Design the upper half of a drone fuselage's flank, 120 a year; one part must serve both sides, turned by 180°. Take y from mid-length and z from mid-height. It runs to y ±745 mm, with its outer face 110 from the centreline. Its top is at z 121 as far as y ±230, then falls at 2.7°. The lower half meets it at z 0, where a stringer 25 mm high and 3 mm thick is glued behind both halves.

Frames 12 mm thick stand at y ±222 and ±739, with screws M5 at z 90 and M4 at z 72. The deck and covers lie on top, held by M3 screws 101 from the centreline at y 0, ±165, ±275, ±435, ±595, ±640 and ±715. A battery connector needs a 40 x 32 opening at y 293, z 39, and four 10 mm holes at ±30 along y, 12 below and 36 above. Latch rivets sit at y ±642.5 and ±660.5, z 43, and 8 mm lock pins at y ±705, z 0. The flank carries 1 kN of shear in rain.

Shear is light: 1 kN over some 190 mm of flank depth at the ends makes about 5 MPa in 1 mm sheet. I therefore use 1 mm 5052-H32, which folds well and resists weather, laser-cut and bent.

The deck needs a ledge, so the top edge turns inward as an 18 mm flange. The top line has two kinks, and one flange can't follow them. I make three separate flanges, one level and two sloping, each a straight bend. The gaps between them run from y 214 to about 234, which lets the 12 mm frames stand directly against the sheet. The outer flanges stop short of the end frames for the same reason.

A thread in 1 mm sheet would hold little, so 4.2 mm holes in the flanges take 13 clinch nuts. The lower edge stops 0.4 mm above mid-height, which leaves a seam. The stringer closes it from behind and carries the shear from one half to the other. The lock pins' 11 mm openings are shared with the lower half.

The model, in build123d:

```python
"""Upper panel."""

from math import acos, radians, sin, tan
from build123d import *

HALF_W, BODY_Y, MID_H = 110, 745, 121
KINK_Y, TAPER = 230, 2.7  # deck and belly close in from here, by this angle
SKIN = 1
FLANGE = 18
SEAM = 0.8
FRAME_Y = 222
FRAME_T = 12
MAIN_SCREW_Z, END_SCREW_Z = 90, 72
LOCK_Y = 705
LOCK_D = 8
LATCH_Y = 670.5
LATCH_Z = 43
LATCH_HOLES = (-10, -28)
COVER_SCREW_X = 101
CENTRE_SCREWS, HATCH_SCREWS, END_SCREWS = (-165, 0, 165), (275, 435, 595), (640, 715)
GROMMET_HOLE = 10
PLUG_AT = (293, 39)
PLUG_SCREWS = [(y, z) for y in (-30, 30) for z in (-12, 36)]
PLUG_FLOAT = 1.5
CLEAR, RIVET_HOLE = {3: 3.4, 4: 4.5, 5: 5.5, 6: 6.6, 8: 8.4, 10: 10.5}, 3.1
LOW = (Align.CENTER, Align.CENTER, Align.MIN)
CUT, SIDES = Mode.SUBTRACT, (1, -1)
X, Y, Z = Vector(1, 0, 0), Vector(0, 1, 0), Vector(0, 0, 1)


def aim(at, way, x=None):
    """A place whose z points along way."""
    return Plane(origin=at, z_dir=way, x_dir=x).location


def outline(*corners):
    """A face through corners (u, v) or (u, v, radius)."""
    points, stops = [Vector(c[0], c[1]) for c in corners], []
    for k, corner in enumerate(corners):
        p = points[k]
        if len(corner) < 3:
            stops.append((p,))
            continue
        a, b = (points[k - 1] - p).normalized(), (points[(k + 1) % len(points)] - p).normalized()
        half = acos(a.dot(b)) / 2
        run = corner[2] / tan(half)
        stops.append((p + a * run, p + (a + b).normalized() * corner[2] * (1 / sin(half) - 1), p + b * run))
    edges = []
    for stop, following in zip(stops, stops[1:] + stops[:1]):
        if len(stop) == 3:
            edges.append(Edge.make_three_point_arc(*stop))
        if (following[0] - stop[-1]).length > 1e-6:
            edges.append(Edge.make_line(stop[-1], following[0]))
    face = Face(Wire(edges))
    return face if face.normal_at().Z > 0 else -face


def rounded(u0, u1, v0, v1, radius):
    return outline((u0, v0, radius), (u1, v0, radius), (u1, v1, radius), (u0, v1, radius))


def strip(points, thickness, radius):
    """The section of a bent sheet that lies to the left of the line through points."""
    line = [Vector(*p) for p in points]
    normals = [Z.cross(b - a).normalized() for a, b in zip(line, line[1:])]
    right, left = [], []
    for p, before, after in zip(line, normals[:1] + normals, normals + normals[-1:]):
        q, turn = p + (before + after) * (thickness / (1 + before.dot(after))), before.cross(after).Z
        right.append((p.X, p.Y) + ((radius + thickness * (turn > 0),) if abs(turn) > 1e-6 else ()))
        left.append((q.X, q.Y) + ((radius + thickness * (turn < 0),) if abs(turn) > 1e-6 else ()))
    return outline(*right, *left[::-1])


def along_x(face, start, end, mode=Mode.ADD):
    """Extrudes a sketch in (y, z)."""
    extrude(Plane.YZ.offset(min(start, end)) * face, abs(end - start), dir=X, mode=mode)


def along_y(face, start, end, mode=Mode.ADD):
    """Extrudes a sketch in (x, z)."""
    extrude(Plane.XZ.offset(-min(start, end)) * face, abs(end - start), dir=Y, mode=mode)


def bosses(points, way, d, length, mode=Mode.ADD):
    with Locations(*[aim(p, way) for p in points]):
        Cylinder(d / 2, length, align=LOW, mode=mode)


def holes(points, way, d, depth):
    bosses(points, way, d, depth, CUT)


def edge_height(y):
    """Half the height of the fuselage's side at y."""
    return MID_H - max(0, abs(y) - KINK_Y) * tan(radians(TAPER))


def on_flange(x, y, lift=0):
    """A place on the side panels' top flange, square to it."""
    slope = 0 if abs(y) < KINK_Y else TAPER if y < 0 else -TAPER
    return Pos(x, y, edge_height(y)) * Rot(slope, 0, 0) * Pos(0, 0, lift)


def cover_screws(stations, lift=0, sides=SIDES):
    return [on_flange(s * COVER_SCREW_X, y, lift) for s in sides for y in stations]


ALL_COVER_SCREWS = [*CENTRE_SCREWS, *(s * y for s in SIDES for y in HATCH_SCREWS + END_SCREWS)]
INNER_W, END_FRAME_Y = HALF_W - SKIN, BODY_Y - FRAME_T / 2


def side_panel(up):
    """Half of a flank, from the seam to its three flanges; up is 1 or -1."""
    bend, flat_y = 2 * SKIN, FRAME_Y - FRAME_T / 2 - 2
    flange = strip([(HALF_W, -bend - 1), (HALF_W, 0), (HALF_W - FLANGE, 0)], SKIN, SKIN)
    with BuildPart() as panel:
        along_x(outline((-BODY_Y, SEAM / 2), (BODY_Y, SEAM / 2), *[(y, edge_height(y) - bend - 0.5) for y in (BODY_Y, KINK_Y, -KINK_Y, -BODY_Y)]), INNER_W, HALF_W)
        along_y(Pos(0, MID_H) * flange, -flat_y, flat_y)
        for s in SIDES:
            start = on_flange(0, s * (KINK_Y + 4))
            extrude(start * (Plane.XZ * flange), BODY_Y - KINK_Y - FRAME_T - 6, dir=Plane(start).y_dir * s)
    return panel.part if up > 0 else panel.part.mirror(Plane.XY)


def flank_holes(up):
    holes([(HALF_W, s * FRAME_Y, up * MAIN_SCREW_Z) for s in SIDES], -X, CLEAR[5], SKIN)
    holes([(HALF_W, s * END_FRAME_Y, up * END_SCREW_Z) for s in SIDES], -X, CLEAR[4], SKIN)
    holes([(HALF_W, s * LOCK_Y, 0) for s in SIDES], -X, LOCK_D + 3, SKIN)


def plug_window():
    """The opening round the battery plug's back, with room for its float."""
    w, h = 18.5 + PLUG_FLOAT, 14.5 + PLUG_FLOAT
    return rounded(-w, w, -h, h, 4)


def plug_opening(depth):
    along_x(Pos(*PLUG_AT) * plug_window(), HALF_W - depth, HALF_W, CUT)
    holes([(HALF_W, PLUG_AT[0] + y, PLUG_AT[1] + z) for y, z in PLUG_SCREWS], -X, GROMMET_HOLE, depth)


with BuildPart() as panel:
    add(side_panel(1))
    flank_holes(1)
    holes([(HALF_W, s * (LATCH_Y + y), LATCH_Z) for s in SIDES for y in LATCH_HOLES], -X, RIVET_HOLE, SKIN)
    plug_opening(SKIN)
    with Locations(*cover_screws(ALL_COVER_SCREWS, sides=[1])):  # for clinch nuts
        Cylinder(2.1, 4 * SKIN, mode=CUT)

result = panel.part
```
